- Magnetic core of a crane motor with two separate three-phase windings, eight-pole and two-pole, in the same slots; 460 V, 60 Hz.
- Stations in mm from the end with the wide bore.
- Rotor: a cone, 79.3 across at station 0 and 53.3 at 60; air gap 0.35 when running.
- Housing: bore 134 from 5 to 55, with a stop lip 131 across at 3 to 5. The core enters from the lip's far side, narrow end last.
- A 4 mm pin at station 12, 7.5° from the lowest point, reaches in to radius 65.
- End pieces: rings with a bore of 131 reach in to stations 2.5 and 57.5.
- Forces: up to about 190 N toward the lip, and 2.45 N m.
- As the motor warms, the housing grows more than the core, which must still not slip.
- 1,500 a year.

Both windings must fit one set of slots. With one slot for each pole and phase, eight poles need 8 x 3 = 24, and two poles then get 24 / 6 = 4 slots per pole and phase, so I take 24.

The sheets are stamped from M400-50A, since solid iron would heat up in the alternating field. The slots keep their shape and place over the whole length. Coils therefore lie straight, while the bore is stamped in steps and ground to a cone from 80 to 54 mm. A mouth 2.4 mm wide runs from each slot down to the bore.

The teeth have parallel sides, 4.4 mm apart, so the flux is even along them. Behind the slots stands a 13.7 mm yoke, because two poles send half their flux through it.

The outside is 134.1 mm, a shrink fit in the housing. Both ends step down to 129 mm to clear the lip and the end pieces. A groove 4.2 mm wide, behind a tooth, slides over the pin.

The part in FreeCAD (millimetres):

```python
"""Stator core."""

import math

import FreeCAD as App
import Part
from FreeCAD import Vector

EDGE = 0.5  # gap between the full outside and the end piece at the narrow end
STATOR_L = 60
STATOR_D = 134
STATOR_SHRINK = 0.1
CORE_STEP_D = 129
CORE_STEP_L = 5
CORE_GROOVE = (64.7, 4.2, 16)
REGISTER_L = 2.5
BORE_FRONT = 80
BORE_REAR = 54
SLOTS, SLOT_R, SLOT_W, SLOT_CORNER, SLOT_MOUTH = 24, (41, 53.3), 6.4, 1.2, 2.4  # the yoke behind them carries 1.48 T on two poles


def tan(degrees):
    return math.tan(math.radians(degrees))


def slot_half(r):
    """Half a slot's width at a radius; the teeth between the slots have parallel flanks."""
    return SLOT_W / 2 + (r - SLOT_R[0]) * tan(180 / SLOTS)


def slot_room():
    """A stator slot with its mouth, over the length of the core."""
    low, high = SLOT_R
    near, far = slot_half(low), slot_half(high)
    mouth, inner = SLOT_MOUTH / 2, BORE_REAR / 2 - 1  # a mouth runs from its slot to the bore
    points = [
        Vector(inner, -mouth, 0),
        Vector(low, -mouth, 0),
        Vector(low, -near, 0),
        Vector(high, -far, 0),
        Vector(high, far, 0),
        Vector(low, near, 0),
        Vector(low, mouth, 0),
        Vector(inner, mouth, 0),
    ]
    slot = Part.Face(Part.makePolygon(points + points[:1])).extrude(Vector(0, 0, STATOR_L))
    corners = [e for e in slot.Edges if e.Length > STATOR_L - 1 and e.CenterOfMass.x > high - 0.01]
    return slot.makeFillet(SLOT_CORNER, corners)


def stator_sheets():
    floor, width, length = CORE_GROOVE
    core = Part.makeCylinder(CORE_STEP_D / 2, STATOR_L)  # its ends clear the housing's lip and the end pieces
    core = core.fuse(
        Part.makeCylinder(
            (STATOR_D + STATOR_SHRINK) / 2,
            STATOR_L - CORE_STEP_L - REGISTER_L - EDGE,
            Vector(0, 0, CORE_STEP_L),
        )
    ).removeSplitter()
    groove = Part.makeBox(width, width, length, Vector(floor, -width / 2, 0))
    core = core.cut(groove.rotated(Vector(0, 0, 0), Vector(0, 0, 1), 180 / SLOTS - 90))  # the groove slides over the housing's pin
    slot = slot_room()
    return core.cut([slot.rotated(Vector(0, 0, 0), Vector(0, 0, 1), i * 360 / SLOTS) for i in range(SLOTS)])


core = stator_sheets().cut(Part.makeCone(BORE_FRONT / 2, BORE_REAR / 2, STATOR_L))

result = core.removeSplitter()
Part.show(result)
```
